A prosthetic foot needs a foot-shaped cover that fills a running shoe and can be pulled off for service. Inside lies a springy sole plate. Measured along the plate from the leg tube's axis, it runs from 60 mm behind to 156 mm ahead; it is 36 mm wide at the heel, 56 mm at the forefoot and 3 mm thick at both tips. The cover must hold both tips in place. A 44 mm wide ankle spring and its sock leave through the top, 119 mm above the floor. The shoe is 250 mm long and 85 mm wide inside; its footbed rises 5° toward the heel and turns up 13° at the toes, from 110 mm ahead of the axis. Up to 2,980 N passes from the plate's heel through the cover's floor into the shoe. It meets sweat and rain, and 200 are needed a year.

The cover has to stretch over a plate 216 mm long and then grip it, so I mould it in rubber round a last and peel it off. A 2 mm wall is enough, because the plate carries the wearer. The floor is only squeezed: 2,980 N over some 1,000 mm² of heel is 3 MPa. Outside it is about 245 mm long and 82 mm wide, which leaves a few millimetres in the shoe, and its underside follows the footbed's two slopes.

At heel and toe the floor rises into a pocket, which has 0.3 mm of play round the plate. The toe pocket's rounded sides stand square to the flat part of the plate, as the plate's own edges do. Were they square to the toe, which is bent up 13°, the plate's front corners would press up to 1.2 mm into them. A 1.5 mm lip reaches 3 mm over each tip, so the plate can't lift out, yet the lip bends aside when the cover is pulled on. Near the top a band is 1 mm thicker, since that is where hands pull.

The model, in FreeCAD:

```python
"""Foot shell."""

import math
import FreeCAD as App
import Part
from FreeCAD import Vector

FOOTBED_Z, HEEL_RISE, BALL_X, TOE_SPRING = 31.6, 5, -110, 13  # heel rise and toe spring in degrees
FOOTBED = App.Placement(Vector(0, 0, FOOTBED_Z), App.Rotation(Vector(0, 1, 0), -HEEL_RISE))
SHELL_WALL = 2
SOLE_TIP_T = 3
TOE_LENGTH = 46
SOLE_SEAT = FOOTBED * App.Placement(Vector(0, 0, SHELL_WALL), App.Rotation())
TOE = App.Placement(Vector(0, 0, 0), App.Rotation(Vector(0, 1, 0), TOE_SPRING), Vector(BALL_X, 0, 0))
SOLE_PLATE_SHAPE = ((42, 0, 18), (-132, 0, 28))
HEEL_X = SOLE_PLATE_SHAPE[0][0] + SOLE_PLATE_SHAPE[0][2]
NEST_PLAY, NEST_LIP, NEST_LIP_T, NEST_LENGTH = 0.3, 3, 1.5, 10  # the shell's pockets for the plate's heel and toe
SHELL_RIM, SHELL_RIM_T = 5, 1
TOE_FULLNESS, WAIST_SKEW = 2.2, 1.25
FOOT_ROWS = ((15, -170, -108, 65, 39, 7, 10, 35), (32, -175, -108, 70, 41, 7, 9, 36), (45, -171, -106, 71, 39, 5, 7, 36), (53, -155, -94, 70, 35, 1, 3, 35), (60, -130, -72, 68, 32, 0, 0, 32),
             (71, -104, -48, 63, 29, 0, -2, 26), (88, -72, -22, 50, 27, 0, -3, 15), (104, -45, -8, 39, 27, 0, -2, 8), (119, -30, -2, 35, 29, 0, 0, 6))


def hull(circles, grow=0):
    """The outline of a belt laid anticlockwise round two circles (u, v, r) on the x axis, the first at the right."""
    (u0, _, r0), (u1, _, r1) = circles
    a = math.acos((r1 - r0) / (u0 - u1))
    r0, r1 = r0 + grow, r1 + grow
    c, s = math.cos(a), math.sin(a)
    right_low, right_high = Vector(u0 + r0 * c, -r0 * s, 0), Vector(u0 + r0 * c, r0 * s, 0)
    left_low, left_high = Vector(u1 + r1 * c, -r1 * s, 0), Vector(u1 + r1 * c, r1 * s, 0)
    belt = [
        Part.Arc(right_low, Vector(u0 + r0, 0, 0), right_high),
        Part.LineSegment(right_high, left_high),
        Part.Arc(left_high, Vector(u1 - r1, 0, 0), left_low),
        Part.LineSegment(left_low, right_low),
    ]
    return Part.Wire([c.toShape() for c in belt])


def block(u0, u1, half, low, high, place):
    """A box between two stations along x, as wide to both sides, in the frame of a placement."""
    box = Part.makeBox(abs(u1 - u0), 2 * half, high - low, Vector(min(u0, u1), -half, low))
    return box.transformed(place.toMatrix())


def spline(points, leave, arrive):
    """A cubic spline through points at parameters 0, 1, 2..., with given end derivatives."""
    n = len(points) - 1
    factors, rests = [0], [leave]
    for i in range(1, n):
        factors.append(1 / (4 - factors[-1]))
        rests.append(((points[i + 1] - points[i - 1]) * 3 - rests[-1]) * factors[-1])
    slopes = [arrive]
    for f, r in zip(factors[::-1], rests[::-1]):
        slopes.append(r - slopes[-1] * f)
    slopes = slopes[::-1]
    poles = [points[0], points[0] + slopes[0] * (1 / 3)]
    for i in range(1, n):
        poles.append(points[i] * 2 - points[i + 1] + (slopes[i] * 2 + slopes[i + 1]) * (1 / 3))
    poles += [points[n] - slopes[n] * (1 / 3), points[n]]
    curve = Part.BSplineCurve()
    curve.buildFromPolesMultsKnots(poles, [4] + [1] * (n - 1) + [4], [float(k) for k in range(n + 1)], False, 3)
    return curve.toShape()


def fair(fine, way, steps):
    """A spline at even steps along a chain of points, which leaves one way along x and comes back."""
    run = [0]
    for a, b in zip(fine, fine[1:]):
        run.append(run[-1] + (b - a).Length)
    points, i = [fine[0]], 0
    for k in range(1, steps):
        s = run[-1] * k / steps
        while run[i + 1] <= s:
            i += 1
        points.append(fine[i] + (fine[i + 1] - fine[i]) * ((s - run[i]) / (run[i + 1] - run[i])))
    points.append(fine[-1])
    leave = Vector(math.copysign(run[-1] / steps, way), 0, 0)
    return spline(points, leave, leave * -1)


def half_round(z, mid, end, half, power, steps=240):
    """Points on half a superellipse."""
    points = []
    for k in range(steps + 1):
        t = math.pi * k / steps
        out = math.sin(t) ** (2 / power) if 0 < k < steps else 0
        points.append(Vector(mid + (end - mid) * out, half * math.copysign(abs(math.cos(t)) ** (2 / power), math.cos(t)), z))
    return points


def footprint(z, front, ball, back, half, waist, narrower, heel):
    """One level outline of a foot: toe, waisted flanks and round heel."""
    side = [(ball, half)]
    for k in range(1, 60):
        t = k / 60
        side.append((ball + (heel - ball) * t, half - narrower * math.sin(math.pi * t / 2) ** 2 - waist * math.sin(math.pi * t**WAIST_SKEW) ** 2))
    rear = [Vector(x, y, z) for x, y in side] + half_round(z, heel, back, half - narrower, 2) + [Vector(x, -y, z) for x, y in side[::-1]]
    return Part.Wire([fair(half_round(z, ball, front, half, TOE_FULLNESS), -1, 14), fair(rear, 1, 28)])


def even(rows, count):
    """Rows at even steps, on curves that pass through the given ones without overshoot."""
    steps = [math.hypot(b[0] - a[0], max(abs(b[i] - a[i]) for i in (1, 3, 4))) for a, b in zip(rows, rows[1:])]
    rates = [[(v - u) / h for u, v in zip(a, b)] for a, b, h in zip(rows, rows[1:], steps)]
    slopes = [rates[0], *([2 * p * q / (p + q) if p * q > 0 else 0 for p, q in zip(a, b)] for a, b in zip(rates, rates[1:])), rates[-1]]
    out = []
    for i in range(count):
        s, k = i * sum(steps) / (count - 1), 0
        while k < len(steps) - 1 and s > steps[k]:
            s, k = s - steps[k], k + 1
        t, h = s / steps[k], steps[k]
        out.append([(1 + 2 * t) * (1 - t) ** 2 * a + t * (1 - t) ** 2 * h * p + t * t * (3 - 2 * t) * b + t * t * (t - 1) * h * q for a, b, p, q in zip(rows[k], rows[k + 1], slopes[k], slopes[k + 1])])
    return out


def last(rows, wall=0):
    """A smooth body through rows; with a wall, the room inside it, which runs past both ends."""
    rows = even(rows, 2 * len(rows) + 2)
    laid = []
    for k, row in enumerate(rows):
        a, b = rows[max(k - 1, 0)], rows[min(k + 1, len(rows) - 1)]
        row = list(row)
        past = ((k == len(rows) - 1) - (k == 0)) * wall / 4
        for i, way in ((1, 1), (3, -1), (4, -1)):
            slope = (b[i] - a[i]) / (b[0] - a[0])
            row[i] += way * wall * math.hypot(1, slope) + past * slope
        row[0] += past
        laid.append(footprint(*row))
    return Part.makeLoft(laid, True, False, False, 8)


def over_footbed(lift=0):
    """The side outline of all that lies above the shoe's footbed."""
    rise = 100 * math.tan(math.radians(TOE_SPRING))
    line = [FOOTBED.multVec(Vector(x, 0, z + lift)) for x, z in ((BALL_X - 100, rise), (BALL_X, 0), (100, 0))]
    return [*((p.x, p.z) for p in line), (100, 150), (-210, 150)]


def on_footbed(rows, wall=0, lift=0):
    points = [Vector(x, -70, z) for x, z in over_footbed(lift)]
    above = Part.Face(Part.makePolygon(points + points[:1])).extrude(Vector(0, 140, 0))
    return last(rows, wall).common(above)


def nest(place, end, way, reach=NEST_PLAY):
    """The shell's floor, raised round one end of the sole plate, with a lip over its tip."""
    slot = block(end - way * 60, end + way * reach, 40, -2, SOLE_TIP_T + NEST_PLAY, place)
    slot = slot.fuse(block(end - way * 60, end - way * NEST_LIP, 40, 0, 20, place)).removeSplitter()
    # the plate's edges are square to its flat part, at the bent toe too
    plate = Part.Face(hull(SOLE_PLATE_SHAPE, NEST_PLAY)).extrude(Vector(0, 0, 22))
    plate.translate(Vector(0, 0, -2))
    slot = slot.common(plate.transformed(SOLE_SEAT.toMatrix()))
    pocket = block(end - way * NEST_LENGTH, end + way * 30, 50, -1, SOLE_TIP_T + NEST_PLAY + NEST_LIP_T, place)
    return pocket.cut(slot)


def foot_outside():
    top = FOOT_ROWS[-1][0]
    rim = last(FOOT_ROWS, -SHELL_RIM_T).common(Part.makeCylinder(75, SHELL_RIM - 1, Vector(0, 0, top - SHELL_RIM)))
    return rim.fuse(on_footbed(FOOT_ROWS))


def foot_room():
    room = on_footbed(FOOT_ROWS, SHELL_WALL, SHELL_WALL)
    room = room.cut(nest(SOLE_SEAT, HEEL_X, 1, 1))  # the plate's round heel ends this slot
    return room.cut(nest(SOLE_SEAT * TOE, BALL_X - TOE_LENGTH, -1))


result = foot_outside().cut(foot_room())
Part.show(result)
```
